We need a stand that lifts a patrol robot's camera head from the frame up through the deck. Datum: the head's vertical axis, at the level of the frame rails' tops; x runs fore and aft.

- Rails: two, 25 mm wide, centred at y ±97.5. M6 screws come up through them at x ±70.
- Head base: 184 mm across, seated at z 143. Four M8 bolts from above on a 160 mm circle, at 45° to the axes. Nobody can hold a nut below.
- Middle: three 5 mm leads pass down, and a long key must reach four M5 screws on a 38 mm circle from below.
- Deck opening: 192 mm in x by 182 mm in y, at z 42 to 45.

The head weighs 16 kg, with its centre 230 mm above the seat. Allow 3 g vertically and 1 g sideways. 200 a year.

The stand has to bridge two rails and offer a flat seat 143 mm higher, with threads that need no spanner. One strip of 3 mm 5052, laser-cut and folded four times to a hat, does both.

The top is 180 x 170 mm, which leaves 6 mm all round in the deck opening. The feet turn outward to y ±110, so they cover the full width of the rails. Holes of 8.7 mm in the feet and 10.5 mm in the top take self-clinching M6 and M8 nuts. A 90 mm hole in the middle passes the leads and the key.

Sideways is the weak direction, because the legs bend across their thickness. At 1 g the head pushes with 157 N, or 78 N a leg. Even if the feet act as hinges, that is 78 x 140 / 270 mm³ = 40 MPa. Fore and aft, the legs stand on edge, 180 mm wide. The bends have a 3 mm inner radius, equal to the sheet.

CAD program (FreeCAD, mm):

```python
"""Head pedestal."""

import math
import FreeCAD as App
import Part
from FreeCAD import Vector


def sin(degrees):
    return math.sin(math.radians(degrees))


def cos(degrees):
    return math.cos(math.radians(degrees))


def ring(circle, count, start=0):
    """Points evenly spaced on a bolt circle."""
    return [(circle / 2 * cos(start + 360 * k / count), circle / 2 * sin(start + 360 * k / count)) for k in range(count)]


def grid(u, v, centre=(0, 0)):
    """The points at +-u and +-v about a centre."""
    return [(centre[0] + a, centre[1] + b) for a in sorted({-u, u}) for b in sorted({-v, v})]


tube = 25
top_rail_y = 97.5
ring_z = 740.5  # height above the floor of the middle of the beams under the rails
rail_top = ring_z + 1.5 * tube
scanner_z = 851
pan_x = -55
base_z = 921
base_bolts = ring(160, 4, 45)
mast_x = 320
mast_z = 886
pedestal_t = 3
pedestals = {"Scanner": (-368, 60, 40, scanner_z, (-20,)), "Head": (pan_x, 180, 85, base_z, (-70, 70)), "Mast": (mast_x, 180, 85, mast_z, (-75, 75))}
pedestal_bolts = {name: [p for u in bolts for p in grid(0, top_rail_y, (x + u, 0))] for name, (x, *_, bolts) in pedestals.items()}
CLINCH_HOLE = {3: 4.2, 4: 5.4, 5: 6.4, 6: 8.7, 8: 10.5}


def outline(corners, x):
    """A face across the X axis at x from square corners (y, z, radius)."""
    points = [Vector(x, u, v) for u, v, _ in corners]
    bends = []
    for i, (point, (_, _, r)) in enumerate(zip(points, corners)):
        back = (points[i - 1] - point).normalize()
        ahead = (points[(i + 1) % len(points)] - point).normalize()
        middle = point + (back + ahead) * (r * (1 - cos(45)))
        bends.append((r, point + back * r, middle, point + ahead * r))
    edges = []
    for (r, start, middle, end), following in zip(bends, bends[1:] + bends[:1]):
        if r:
            edges.append(Part.Arc(start, middle, end).toShape())
        edges.append(Part.LineSegment(end, following[1]).toShape())
    return Part.Face(Part.Wire(edges))


def drill(shape, z, points, d, depth):
    """Cut holes down from the height z."""
    return shape.cut([Part.makeCylinder(d / 2, depth, Vector(u, v, z - depth)) for u, v in points])


def folded_section(points, t, r=None):
    """The section of a sheet that runs through the points and lies to their left, with the inner radius r."""
    r = r or t
    ways = [(Vector(*b) - Vector(*a)).normalize() for a, b in zip(points, points[1:])]
    near, far = [], []
    for point, before, after in zip(points, [ways[0], *ways], [*ways, ways[-1]]):
        mid = (before + after) * (t / (1 + before.dot(after)))
        turn = before.cross(after).z
        radii = (0, 0) if abs(turn) < 1e-9 else (r + t, r) if turn > 0 else (r, r + t)
        near.append((*point, radii[0]))
        far.append((point[0] - mid.y, point[1] + mid.x, radii[1]))
    return near + far[::-1]


name = "Head"
holes = base_bolts
d = CLINCH_HOLE[8]
way = 90

x, length, y, top, _ = pedestals[name]
y, z, end = y - pedestal_t, top - rail_top - pedestal_t, top_rail_y + tube / 2
section = folded_section([(-end, 0), (-y, 0), (-y, z), (y, z), (y, 0), (end, 0)], pedestal_t)
part = outline(section, -length / 2).extrude(Vector(length, 0, 0))
part = drill(part, pedestal_t, [(u - x, v) for u, v in pedestal_bolts[name]], CLINCH_HOLE[6], pedestal_t)
part = drill(part, z + pedestal_t, holes, d, pedestal_t)
part = drill(part, z + pedestal_t, [(0, 0)], way, pedestal_t)

result = part
Part.show(result)
```
